Roof of the camera bay in a small unmanned aircraft: the power board stands on it and the camera's plate hangs under it.

It lies between two 3 mm plywood rails, 58 mm apart. Measured aft from the nose, their level top edge runs from 245 to 410. In that edge are notches 14.2 mm wide and 3 mm deep, centred at 262, 348 and 390.

The board stands on four standoffs, held by M3 screws from below, 80 × 42 mm apart, centred at 295. The plate's four M3 studs are 92 × 42 mm apart, centred at 348. Plate and camera weigh about 370 g, and a pull-up reaches 6 g, so count on 22 N downward. Nothing may stand above the rails except the board and the fixings. Four a year.

The 22 N go into four studs, 5.5 N each. All eight holes lie 21 mm from the centre and the rails start at 29, but the tray rests on the rails only at its tabs. The plate's rear studs, at 394, are beside a tab and have 8 mm to travel: 44 N mm each. Its front studs, at 302, hang between the tabs at 262 and 348: 5.5 × 40 × 46 / 86 = 118 N mm in the strip along the rail. Less the hole, that strip is 9.6 mm wide and 3 mm thick, which makes 8 N/mm². Birch plywood bears over 40 along its face grain but only about 10 across it at this thickness, so the face grain must run along the rails. Laser-cut birch also matches the 3 mm notches, so the top comes out flush.

The tray is 152 mm long, from 249 to 401, inside the level stretch of the rails. Three tabs a side drop into the notches from above and are glued, which also ties the rails together.

The middle carries nothing. Two windows of 65.5 × 32 mm with 6 mm corners take it out and leave a 7 mm bar between them, 7 mm at each end and 13 mm strips along the rails. The holes are 3.4 mm.

CAD program (OpenSCAD, mm):

```openscad
// Board tray.

$fn = 96;

PLY = 3;  // plywood
RAIL_Y = 29;
BOARD_TRAY_X = [-249, -401];
BOARD_TABS = [-262, -348, -390];
TRAY_TAB = 14;
PAYLOAD_X = -348;
PAYLOAD_POSTS_APART = [92, 42];
BOARD_X = -295;
BOARD_HOLES = [80, 42];
M3_CLEAR = 3.4;

front = BOARD_TRAY_X[0];
rear = BOARD_TRAY_X[1];
window = [(front - rear - 21) / 2, 32];
window_r = 6;
window_pitch = (front - rear - 7) / 2;

module corners(x, apart) {
    for (a = [1, -1], b = [1, -1])
        translate([x + a * apart[0] / 2, b * apart[1] / 2])
            children();
}

module tray_outline(front, rear, tabs) {
    translate([(front + rear) / 2, 0])
        square([front - rear, 2 * RAIL_Y], center = true);
    for (x = tabs)
        translate([x, 0])
            square([TRAY_TAB, 2 * (RAIL_Y + PLY)], center = true);
}

module rounded_rectangle(size, r) {
    offset(r = r)
        square([size[0] - 2 * r, size[1] - 2 * r], center = true);
}

linear_extrude(height = PLY)
    difference() {
        tray_outline(front, rear, BOARD_TABS);

        corners(BOARD_X, BOARD_HOLES)
            circle(d = M3_CLEAR);
        corners(PAYLOAD_X, PAYLOAD_POSTS_APART)
            circle(d = M3_CLEAR);

        for (side = [-1, 1])
            translate([(front + rear) / 2 + side * window_pitch / 2, 0])
                rounded_rectangle(window, window_r);
    }
```
